The front caster of a cleaning robot swivels on this pin, which also keeps the caster from dropping out when the robot is lifted. 300,000 a year.
- It turns in a plastic bush, bore 5.2 mm, 7.7 mm long.
- Below the bush it is fixed for good in the caster's plastic fork, in a hole 4.44 mm in diameter and 8.1 mm deep. The hole's mouth is bevelled, 0.3 mm deep and 5.04 mm wide at the fork's top face.
- Above the bush a spinning sensor leaves 4.5 mm of room.
- The caster wheel's axle lies 21.7 mm below the fork's top face. A knock against a threshold pushes it back with up to 45 N.
- Wet floors, no maintenance.

The knock bends the pin where it enters the fork: 45 × 21.7 = 977 N mm. On a 4.5 mm section that is 977/8.95 = 109 MPa, which plain cold-headed steel carries easily. A plastic pin moulded on the fork would not.

Heading forms the whole shape from wire without cutting, which suits the volume. The 8 mm head is 1.5 mm thick and fits under the sensor. The 5 mm shank is 8 mm long with the bevel at its end, 0.3 mm more than the bush, and the fork needs this play to swivel freely. The step down to 4.5 mm cannot set it: pressed home on the step, the bevel sinks 0.27 mm into the mouth of the fork's hole and leaves only 0.03 mm. A square step would meet that mouth with its edge alone and cut into the plastic. So the tip is 8.1 mm long, as long as the hole is deep, and the pin is pressed in until its end stands on the hole's floor: 8 + 8.1 - 8.1 - 7.7 = 0.3 mm of play. The 16.1 mm below the head are held to ±0.1 mm, and ±0.08 mm each is asked of the designers of fork and bush for the hole's depth and the bush's length; at worst 0.3 - 0.26 = 0.04 mm of play is left. The tip is knurled to hold in the fork, and its end is bevelled to start straight. Zinc plating keeps off rust.

The part in OpenSCAD (millimetres):

```openscad
// Caster stem, drawn upside down: z = 0 is the face of its head that rests on the bush, and +z points to the floor. The knurl on its tip is not drawn.

$fn = 96;

fork_z = 63.3;
stem_d = 5;
stem_z = 55.3;

head = stem_d + 3;
shank = stem_d;
length = fork_z - stem_z;  // its tip stands on the floor of the fork's hole, which sets the play
tip = stem_d - 0.5;
grip = 8.1;

module pin(head, shank, length, tip, grip) {
    rotate_extrude()
        polygon([
            [0, -1.5],
            [head / 2 - 0.3, -1.5],
            [head / 2, -1.2],
            [head / 2, 0],
            [shank / 2, 0],
            [shank / 2, length - 0.3],
            [tip / 2, length],
            [tip / 2, length + grip - 0.4],
            [tip / 2 - 0.4, length + grip],
            [0, length + grip]
        ]);
}

pin(head, shank, length, tip, grip);
```
